The last wheel of a toy's reducer turns the axle that drives all its legs. Take distances outward from the fixed thrust face round the axle.

1. The axle is steel wire, 2.0 mm across and knurled here. The gear must turn with it.
2. The driver has 8 teeth, module 0.5, shift +0.4 and a pressure angle of 20 degrees, at 9.0 mm centres. It reaches out to 3.1 mm. Reduce 3.5 times.
3. A leg is pressed on the same axle. Its hub is 8.0 mm across and ends at 2.6 mm. It must back the gear, so that a blow on the leg cannot slide the gear along.
4. Axle and gear float 0.3 mm each way.
5. A guard below leaves a radius of 7.9 mm.
6. 44 rpm at 4 mN m; 62.5 mN m when a leg is forced, and 5 N inward through the leg.
7. 200,000 a year.

Eight teeth and 3.5 to 1 give 28 teeth, 14.6 mm across the tips, which leaves 0.6 mm inside the guard. Acetal suits the dry mesh. The face is 2.2 mm wide, since the tooth force reaches 62.5 / 7 = 8.9 N when a leg is forced.

The bore is 1.98 mm on the 2.0 wire, so the knurl bites as the axle is pressed in. A lead-in at each end guides it.

The leg's hub sits in a recess 8.2 mm across and 0.4 deep, and bears on its floor. An inward push then passes straight through to the 4.0 mm thrust hub on the other side, and does not rely on the press fit. A cored ring on the inner side leaves a 0.8 mm web behind the recess. The gate is in a small well in the outer face, where nothing runs.

CAD program (FreeCAD, mm):

```python
"""Output gear. Z = 0 is the end of its thrust hub, 0.3 mm outward from the fixed thrust face, and Z points outward.

The X values are places along the axle from the middle of the toy; WEB_X is the thrust face.
"""

from math import acos, cos, degrees, pi, radians, sin, tan
import FreeCAD as App
import Part
from FreeCAD import Vector

AXLE_FLOAT = 0.3  # end float of the axle, each way, for the scatter of its length and of the legs' bores
LEAD_IN = 0.3
KNURL_TIGHT = 0.02
AXLE_D = 2.0
HUB_D = 8.0
ROOT_R = 0.25
OUTPUT_LEG_X = 17.0
PRESSURE_ANGLE = 20
BACKLASH = 0.15  # of a pair, in modules
COARSE_WHEEL = (0.5, 28, -0.4, 1.0, 1.25)
OUTPUT_FACE = 2.2
OUTPUT_END_X = -17.4
FAST_HUB_D = 4.0
HUB_PLAY = 0.2  # a leg's hub sits in a recess of its gear, and backs it
FAST_BORE = AXLE_D - KNURL_TIGHT
BORE_MOUTH = 0.2
GATE_WELL_W, GATE_WELL_DEPTH, RIM_GATE_R = 1.0, 0.3, 5.0  # each gate lies in a well, so that its pip touches nothing
RIM, WEB = 1.0, 0.8  # of a cored wheel
WEB_X = -14.4
Z_AXIS = Vector(0, 0, 1)


def polar(r, angle):
    return Vector(r * cos(radians(angle)), r * sin(radians(angle)), 0)


def root_r(gear):
    module, teeth, shift, _, dedendum = gear
    return module * (teeth / 2 + shift - dedendum)


def tip_r(gear):
    module, teeth, shift, addendum, _ = gear
    return module * (teeth / 2 + shift + addendum)


OUTPUT_X = WEB_X - AXLE_FLOAT
OUTPUT_HUB = (FAST_HUB_D, OUTPUT_X - OUTPUT_END_X - OUTPUT_FACE)


def teeth_face(gear):
    """Involute teeth, the first on +X."""
    module, teeth, shift, *_ = gear
    alpha = radians(PRESSURE_ANGLE)
    base, root, tip = module * teeth / 2 * cos(alpha), root_r(gear), tip_r(gear)
    half = (pi / 2 + 2 * shift * tan(alpha) - BACKLASH / 2) / teeth + tan(alpha) - alpha
    blend = root + module / 4  # where the rounded root ends
    start = max(base, blend)
    radii = [start + (tip - start) * (k / 4) ** 1.5 for k in range(5)]
    flank = [(r, degrees(half - tan(acos(base / r)) + acos(base / r))) for r in radii]
    foot, top, step = flank[0][1], flank[-1][1], 360 / teeth

    def flank_edge(side):
        curve = Part.BSplineCurve()
        curve.interpolate([polar(r, side * angle) for r, angle in flank])
        return curve.toShape()

    tooth = [
        flank_edge(-1),
        Part.Arc(polar(tip, -top), polar(tip, 0), polar(tip, top)).toShape(),
        flank_edge(1),
    ]
    if blend < base:
        rise = Part.LineSegment(polar(blend, -foot), polar(base, -foot)).toShape()
        fall = Part.LineSegment(polar(base, foot), polar(blend, foot)).toShape()
        tooth = [rise, *tooth, fall]
    gap = Part.Arc(polar(blend, foot), polar(root, step / 2), polar(blend, step - foot)).toShape()
    tooth = [*tooth, gap]
    return Part.Face(Part.Wire([edge.rotated(Vector(), Z_AXIS, k * step) for k in range(teeth) for edge in tooth]))


def wheel_core(wheel, hub, depth):
    """The ring in a wheel's back that leaves a web."""
    base = Vector(0, 0, hub[1])
    ring = Part.makeCylinder(root_r(wheel) - RIM, depth, base).cut(Part.makeCylinder(hub[0] / 2, depth, base))
    top_edges = [e for e in ring.Edges if e.CenterOfMass.z > hub[1] + depth - 0.001]
    return ring.makeFillet(ROOT_R, top_edges)


def gear_bore(d, length):
    """With a lead-in at each end."""
    points = [
        (0, 0),
        (d / 2 + BORE_MOUTH, 0),
        (d / 2, LEAD_IN),
        (d / 2, length - LEAD_IN),
        (d / 2 + BORE_MOUTH, length),
        (0, length),
        (0, 0),
    ]
    section = Part.Face(Part.makePolygon([Vector(x, 0, z) for x, z in points]))
    return section.revolve(Vector(), Z_AXIS, 360)


OUTPUT_RECESS = -OUTPUT_END_X - OUTPUT_LEG_X
hub = OUTPUT_HUB
wheel = COARSE_WHEEL
face = OUTPUT_FACE
recess = OUTPUT_RECESS
core = wheel_core(wheel, hub, face - recess - WEB)

floor = hub[1] + face - recess
gear = Part.makeCylinder(hub[0] / 2, hub[1])
gear = gear.fuse(teeth_face(wheel).translated(Vector(0, 0, hub[1])).extrude(Vector(0, 0, face)))
gear = gear.cut(Part.makeCone((HUB_D + HUB_PLAY) / 2, (HUB_D + HUB_PLAY) / 2 + LEAD_IN, recess, Vector(0, 0, floor)))
gate = Vector(RIM_GATE_R, 0, hub[1] + face - GATE_WELL_DEPTH)
gear = gear.cut(Part.makeCone((GATE_WELL_W - GATE_WELL_DEPTH) / 2, GATE_WELL_W / 2, GATE_WELL_DEPTH, gate))
gear = gear.cut(gear_bore(FAST_BORE, floor)).cut(core)

result = gear.removeSplitter()
Part.show(result)
```
